Close the top of a field robot's battery tunnel and carry its power equipment. The tunnel is open to splash at the front; the bay above must stay dry.

Datum: middle of the tunnel, at the tops of its walls; x across, y toward the rear. The two walls are 2 mm aluminium sheet with inner faces 270 mm apart. The body's end plates, also aluminium, leave 794 mm between them. The battery's top passes 43 mm below the datum, so nobody can hold a nut there once it is in.

An equipment plate lies flat on your part, with 5.5 mm holes at x ±120, y −236 and y 285. Loaded, it weighs about 4 kg, and it passes heat downward. Four sealed M12 cable glands go through at y 378, x −110, −10, 22 and 120. We build 20 a year.

The part is a lid, a shelf and a heat path, so one flat sheet does it. I choose 3 mm 5052-H32, laser-cut, because it welds to the aluminium walls and end plates and conducts heat into them.

It is 274 mm wide, which covers both 2 mm walls to their outer faces and gives each a seam along its edge. At 794 mm long it fills the space between the end plates.

The equipment plate has to go on from above. Four 5 mm holes therefore take M5 press-in studs, which go in before welding, while a press can still reach both faces. Its nuts then go on from above, with nothing to hold in the tunnel. Four 12.5 mm holes take the glands.

A 4 kg load over a 270 mm span is small, so there are no folds or ribs. The top stays flat for contact with the equipment plate. The sheet is powder coated with the welded body.

CAD program (FreeCAD, mm):

```python
"""Tunnel roof."""

import FreeCAD as App
import Part
from FreeCAD import Vector

SHEET = 3
THIN = 2
CLEAR = {3: 3.4, 4: 4.5, 5: 5.5, 6: 6.6, 8: 9, 10: 11, 12: 12.5, 16: 16.5}
BODY_L = 800
TUB_L = BODY_L - 2 * SHEET
TUNNEL_W = 270
GEAR_PLATE_STUDS = [(s * 120, y) for s in (-1, 1) for y in (-236, 285)]
ROOF_GLAND_Y, ROOF_GLAND_X = 378, {"plus": -10, "minus": 22, "dock": -110, "gauge": 120}
ROOF_GLANDS = [(x, ROOF_GLAND_Y) for x in ROOF_GLAND_X.values()]


def rounds(d, z0, z1, points):
    """Round bosses between two heights over a plane."""
    return [Part.makeCylinder(d / 2, z1 - z0, Vector(x, y, z0)) for x, y in points]


def make_tunnel_roof():
    width = TUNNEL_W + 2 * THIN
    roof = Part.makeBox(width, TUB_L, SHEET, Vector(-width / 2, -TUB_L / 2, 0))
    roof = roof.cut(rounds(5, 0, SHEET, GEAR_PLATE_STUDS))
    return roof.cut(rounds(CLEAR[12], 0, SHEET, ROOF_GLANDS))


result = make_tunnel_roof()
Part.show(result)
```
